This is the translucent nose over a lamp, at the front of an underwater vehicle's side tube. When no probe is fitted ahead of it, it is the first thing to hit a wall. It keeps the lamp dry, and a dealer must be able to take it off by hand.

All distances run forward from the shoulder on the aluminium tube, which is 58 mm across behind it.
- 0 to 7 mm: sealing land, 53.44 mm across, with a 1.5 mm cord O-ring at 3 to 5 mm.
- 9 to 17 mm: external thread, M52 × 1.
- 17 to 30.6 mm: lamp board and reflector, 44 mm across.

The vehicle swims forward at 1.5 m/s, so the nose should be slender. Sea pressure is 3 MPa, water 0 to 50 °C. Two per vehicle, 600 a year.

Knocks decide the material: polycarbonate dents where acrylic would crack. Injection moulding gives the curved shape, and the core has to unscrew out of the M52 × 1 thread, which leaves only 50.9 mm to pass. So from 17.5 to 20 mm ahead of the shoulder the bore is 50.5 mm; a thread relief of 52.4 mm there would trap the core. This bore still clears the lamp board by over 3 mm all round, and starts 0.5 mm ahead of the end of the tube.

The nose is an ogive that reaches 82 mm ahead of the shoulder. Its flanks curve at about 110 mm radius into a tip of 15 mm radius, which is slender and still blunt enough to take a bump. The wall is 3.2 mm. Where the radius is largest, 3 × 27.5/3.2 = 26 MPa, under half of the material's yield. Buckling has less margin than that, so a pressure test has to prove the wall.

Behind the ogive a collar, 59.2 mm across at its rear, covers thread and seal. The sealing bore is 53.5 mm and opens out over its first millimetre, so that the O-ring slides in uncut. Inside, the wall clears the reflector all round.

CAD program (FreeCAD, mm):

```python
"""Light dome. The tube's shoulder is at z = -77, and forward is -Z."""

import math
import FreeCAD as App
import Part
from FreeCAD import Vector

SIDE_R = 29
COLLAR_BEVEL = 3
LIGHT_TIP = -159
COLLAR_Y = -100
LED_Y = -94
TUBE_Y = -77
TUBE_THREAD = 52
TUBE_LAND = 53.5
CORE_BORE = 50.5  # ahead of the thread: the mould's core unscrews through the thread's 50.9


def sin(angle):
    return math.sin(math.radians(angle))


def cos(angle):
    return math.cos(math.radians(angle))


def ogive(wall):
    """Flank and nose arcs of the light dome, so far inside its skin: the points of each."""
    r, nose, length = 27.5, 15, COLLAR_Y - LIGHT_TIP + 3
    flank = (r ** 2 - nose ** 2 + (length - nose) ** 2) / (2 * (r - nose))
    turn, start = math.degrees(math.asin((length - nose) / (flank - nose))), math.degrees(math.asin(3 / (flank - wall)))
    side = lambda a: Vector(r - flank + (flank - wall) * cos(a), 0, COLLAR_Y + 3 - (flank - wall) * sin(a))
    middle = 45 + turn / 2
    return [side(start), side(turn / 2), side(turn)], [side(turn), Vector((nose - wall) * cos(middle), 0, LIGHT_TIP + nose - (nose - wall) * sin(middle)), Vector(0, 0, LIGHT_TIP + wall)]


LIGHT_BORE = [(TUBE_LAND / 2 + 0.6, TUBE_Y), (TUBE_LAND / 2, TUBE_Y - 1), (TUBE_LAND / 2, TUBE_Y - 7.5), (TUBE_THREAD / 2, TUBE_Y - 8.25), (TUBE_THREAD / 2, LED_Y - 0.5),
              (CORE_BORE / 2, LED_Y - 0.5), (CORE_BORE / 2, LED_Y - 3), (24.4, LED_Y - 3)]
bore = [Vector(x, 0, z) for x, z in LIGHT_BORE]

(flank, nose), (inner_flank, inner_nose) = ogive(0), ogive(3.2)
edges = Part.makePolygon([flank[0], Vector(SIDE_R + 0.2, 0, COLLAR_Y + COLLAR_BEVEL), Vector(SIDE_R + 0.6, 0, TUBE_Y), *bore, inner_flank[0]]).Edges
edges += [Part.Arc(*arc).toShape() for arc in (inner_flank, inner_nose)]
edges.append(Part.LineSegment(inner_nose[2], nose[2]).toShape())
edges += [Part.Arc(*arc).toShape() for arc in (nose, flank)]
profile = Part.Face(Part.Wire(edges))

result = profile.revolve(Vector(0, 0, 0), Vector(0, 0, 1), 360)
Part.show(result)
```
